The inner jaw of an underwater claw swings 42° about a round stainless pillar, 7.95 mm thick, between two anodised aluminium cheeks that stand 22 mm apart. The jaw is 12.4 mm wide over its plates and has to stay in the middle, with 0.2 mm of play on each side. When the claw is turned on its side, the load of 2 kg pushes the jaw toward one cheek with 20 N; the pillar itself takes the tilting. Design what fills the gap, for sea water and sand, without grease. Each claw needs two, so 24 a year.

The gap on each side is (22 − 12.4) / 2 = 4.8 mm. With 0.2 mm of play the washer is 4.6 mm thick.

It rubs on anodised aluminium without grease, so it should be softer than the coating and slide well when wet. Acetal does both, hardly swells in water and does not corrode between the plates. It is turned from rod, drilled and parted off.

The bore of 8.1 mm turns freely on the pillar. The outside is 13 mm with 0.3 mm chamfers, which leaves a face of π/4 × (12.4² − 8.1²) = 69 mm². The 20 N press on it with 0.3 MPa, very little for acetal, so wear should be slow even with some sand.

CAD program (CadQuery, mm):

```python
"""Jaw washer."""

import cadquery as cq

PALM_N = 11
PLATE_T = 4
PILLAR_D = 8
INNER_JAW_N = 2.2

outer = 13
bore = PILLAR_D + 0.1
length = PALM_N - INNER_JAW_N - PLATE_T - 0.2
edge = 0.3

result = (
    cq.Workplane("XY")
    .circle(outer / 2)
    .extrude(length)
    .edges("%CIRCLE")
    .chamfer(edge)
    .faces(">Z")
    .workplane()
    .hole(bore)
)
```
